- A small catch at the mouth of a battery bay. The module's sprung latch bolt drops behind it and holds the module in.
- It sits on 1.2 mm sheet, beside an upright divider. Datum: x from the divider's face, y back from the frame's front, z from the sheet.
- Module: a rebate 12 mm wide, with its roof at z 5.0 to 5.8, passes over the keeper.
- Bolt: 1.5 mm thick, at x 8.8 to 10.3, and up to 0.7 further out with the module's play. Its catching face stands at y 10, its tip at z 0.5 to 1.3. It has its own ramp for riding over.
- The bolt must catch at least 3 mm deep wherever the module lies.
- Load: a hand pulling 100 N on a locked module.
- Indoor air, 0 to 40 °C.
- Four bays a pack, 8,000 keepers a year.

Height decides this part. The module's rebate leaves 5.0 mm, and 4.5 mm of steel passes under it with 0.5 mm to spare. With the bolt's tip at its highest, 1.3 mm, the catch is still 3.2 mm deep. A 4 mm plate would give only 2.7 mm.

The keeper is a plain block, 11.6 x 9.2 mm, laser-cut from S235 plate, drilled and countersunk, tumbled and zinc plated. The bolt brings the ramp, so the keeper needs no bend or milled slope. Its width covers the bolt even when the module lies fully outboard, at 11.0 mm.

One 3 mm rivet in the middle holds it. The bolt pulls up to 4.45 mm to one side of that rivet and would turn the block, but its straight inner edge lies against the divider and stops it. That edge ends 3.6 mm in front of the rivet, so the divider pushes back with 100 x 4.45 / 3.6 = 124 N. The rivet carries both forces, √(100² + 124²) = 159 N: 159 N / 7.1 mm² = 22 MPa in shear, which is little for steel. On the bolt's face the pressure is 100 / (1.5 x 3.2) = 21 MPa.

The part in FreeCAD (millimetres):

```python
"""Keeper. The origin is the rivet's axis at the sheet, which is x 5.8, y 4.9 from the brief's datum."""

import FreeCAD as App
import Part
from FreeCAD import Vector

KEEPER_W, KEEPER_Y, KEEPER_T = 11.6, (0.3, 9.5), 4.5
SINK_D = 4.7
RIVET_HOLE_D = 3.1


def span(pair):
    return pair[1] - pair[0]


depth = span(KEEPER_Y)
keeper = Part.makeBox(KEEPER_W, depth, KEEPER_T, Vector(-KEEPER_W / 2, -depth / 2, 0))
corners = [e for e in keeper.Edges if e.BoundBox.ZLength > KEEPER_T / 2]
keeper = keeper.makeFillet(1, corners)

sink_t = (SINK_D - RIVET_HOLE_D) / 2
hole = Part.makeCylinder(RIVET_HOLE_D / 2, KEEPER_T)
sink = Part.makeCone(RIVET_HOLE_D / 2, SINK_D / 2, sink_t, Vector(0, 0, KEEPER_T - sink_t))
keeper = keeper.cut(hole).cut(sink).removeSplitter()

result = keeper
Part.show(result)
```
